An underwater robot carries its hydraulic oil in a welded tank on deck; this is the tank's bottom. All places are from the tank's middle, length first.
- The tank's walls, 6.35 mm thick, stand on it within a rectangle of 484 x 300 mm.
- The deck below has M10 threads at (±264, ±120), which hold the tank down.
- Two G3/4 ports open downward: suction at (-112, 100) and leak oil at (190, 110). The deck has 80 mm openings there. A 9.5 mm boss is welded inside behind each port and tapped with it.
- The oil may stand 0.7 bar above the water outside.
- It must stay oil-tight. We need 30 a year.

The thickness is more than pressure asks for. Between walls 287 mm apart, 0.07 MPa on a 9.53 mm S355 plate gives about 32 MPa, under a tenth of its yield, even if the deck lends no support. The same thickness gives each G3/4 port about five threads before the boss behind it adds the rest.

The plate is 560 x 312 mm. It runs 38 mm past the tank at each end, which puts the four 11 mm bolt holes outside the walls, where a spanner reaches them and no bolt pierces the oil space. Along the sides it stands out 6 mm, a ledge for the outer fillet weld. Corners are rounded to 10 mm.

The laser cuts outline and holes in one setting; the two ports are then tapped with their bosses.

The model, in OpenSCAD:

```openscad
// Tank floor.

$fn = 96;

T10 = 9.53;
CLEAR_10 = 11;
G34 = 26.44;
TANK_BOLT_X = 264;
TANK_BOLT_Y = 120;
TANK_FLOOR_L = 560;
TANK_FLOOR_W = 312;
LEAK_OIL_AT = [190, 110];
SUCTION_AT = [-112, 100];
BOTH = [-1, 1];

function corners(length, width) =
    [for (i = BOTH, j = BOTH) [i * length / 2, j * width / 2]];

module rounded_rectangle(length, width, r) {
    offset(r = r)
        square([length - 2 * r, width - 2 * r], center = true);
}

module holes(points, d) {
    for (p = points)
        translate(p)
            circle(d = d);
}

TANK_BOLTS = corners(2 * TANK_BOLT_X, 2 * TANK_BOLT_Y);

linear_extrude(height = T10)
    difference() {
        rounded_rectangle(TANK_FLOOR_L, TANK_FLOOR_W, 10);
        holes(TANK_BOLTS, CLEAR_10);
        holes([SUCTION_AT, LEAK_OIL_AT], G34);
    }
```
